Shuts the access openings over running drive belts at the foot of a gantry lift.

- Datum: axis of the lift motor, on the steel deck; x outward, y rearward, mm.
- Openings: x -66 to 26, at y ±52 to ±182 and ±226 to ±366.
- The deck has M4 threads at x -73.5 and 33.5, y ±357.
- The motor, 86 square, stands at the datum and stays in place. From 10 above the deck its lead hood overhangs to the rear, over x ±25 and y 43 to 69.
- Belt tensioner screws at (-33, ±205) have heads 14 across and 4.4 high. They can be set 10 either way along x, with the cover on.
- Bearing feet, 62 across, stand at (20, ±405). A frame stud begins at x 50, and screw heads at x -95.
- On the right lift a cable bundle, 26 across, passes over the cover's rear half, from a tie at (-30, 400) to one at (60, 160). Its underside is 2 to 6 above the deck.
- For service the cover must come off inward, toward -x.
- No load but a hand; chamber up to 60 °C.
- 240 a year, for left and right lifts, which are mirrored.

One sheet covers all four openings, so there is a single piece to take off. It is flat 1.5 mm DC01, laser cut and powder coated, and only has to bridge 92 mm.

The motor stands in the middle of the area, so the sheet is a C, open on the outer side. It clears the motor by 2 mm, and a 36 mm strip past the motor joins its two halves. Being open outward, it can slide away inward.

The tensioner heads come up through slots of 36 x 16 mm. That leaves 1 mm round a 14 mm head over its whole 20 mm of adjustment, so belts can be tensioned with the cover on. To remove it, the fitter takes out four M4 screws, lifts it over the 4.4 mm heads and draws it off. The motor's hood leaves 8.5 mm for the lift. On the right lift the cables are in the way: the raised sheet's top stands at 5.9 mm, and they pass as low as 2 mm. There the fitter first cuts the tie at (-30, 400) and holds the cables up, and fits a new tie afterward.

It laps the openings by 15 mm at the sides, where the screws sit, and by 6 to 7 mm at the ends. The outer ends stop 2 mm short of the bearing feet. Front and rear halves are alike, so one shape fits both lifts.

CAD program (build123d, mm):

```python
"""Deck cover. Shuts the deck's openings. It lifts over the tensioners' screws and slides off inward, toward -x"""

import math
from build123d import *

Z = Vector(0, 0, 1)
SIDES = (-1, 1)
CLEARANCE = {3: 3.4, 4: 4.5, 5: 5.5, 6: 6.6, 8: 9}
SKIN_T = 1.5
HATCH_XS = (684, 776)
HATCH_LAP = 15
HATCH_END = 372
NEMA34 = dict(size=86, pitch=69.6, spigot=73, shaft=14, reach=37, length=165, flange=10, screw=6)
TEETH = 20
BELT_PITCH = 5
LIFT_X = 770
SCREW_DY = 405
Z_MOTOR_X = 750
Z_BELT_L, Z_BELT_SPAN, TENSIONER_SLOT = 920, math.hypot(LIFT_X - Z_MOTOR_X, SCREW_DY), 20
TENSIONER_ASIDE = math.sqrt((Z_BELT_L - TEETH * BELT_PITCH - Z_BELT_SPAN) ** 2 - Z_BELT_SPAN ** 2) / 2


def outline(points, plane=Plane.XY):
    """A closed outline through (x, y) or (x, y, corner radius)."""
    with BuildSketch() as s:
        with BuildLine():
            Polyline(*[p[:2] for p in points], close=True)
        make_face()
        for radius in sorted({p[2] for p in points if len(p) > 2 and p[2]}):
            fillet([s.vertices().sort_by_distance((*p[:2], 0))[0] for p in points if p[2:] == (radius,)], radius)
    return plane * s.sketch


DECK_FEET = {e: Vector(LIFT_X - Z_MOTOR_X, e * SCREW_DY) for e in SIDES}
TENSIONERS = {e: foot / 2 + Z.cross(foot).normalized() * e * TENSIONER_ASIDE for e, foot in DECK_FEET.items()}
HATCH_SCREWS = [(x + s * HATCH_LAP / 2 - Z_MOTOR_X, e * (HATCH_END - HATCH_LAP)) for s, x in zip(SIDES, HATCH_XS) for e in SIDES]

inner, outer = (x + s * HATCH_LAP - Z_MOTOR_X for s, x in zip(SIDES, HATCH_XS))
motor = NEMA34["size"] / 2 + 2
half = [(inner, HATCH_END, 4), (outer, HATCH_END, 4), (outer, motor, 2), (-motor, motor, 4)]
with BuildPart() as p:
    with BuildSketch():
        add(outline(half[::-1] + [(x, -y, r) for x, y, r in half]))
        with Locations(HATCH_SCREWS):
            Circle(CLEARANCE[4] / 2, mode=Mode.SUBTRACT)
        with Locations(*TENSIONERS.values()):
            SlotCenterToCenter(TENSIONER_SLOT, 16, mode=Mode.SUBTRACT)
    extrude(amount=SKIN_T)

result = p.part
```
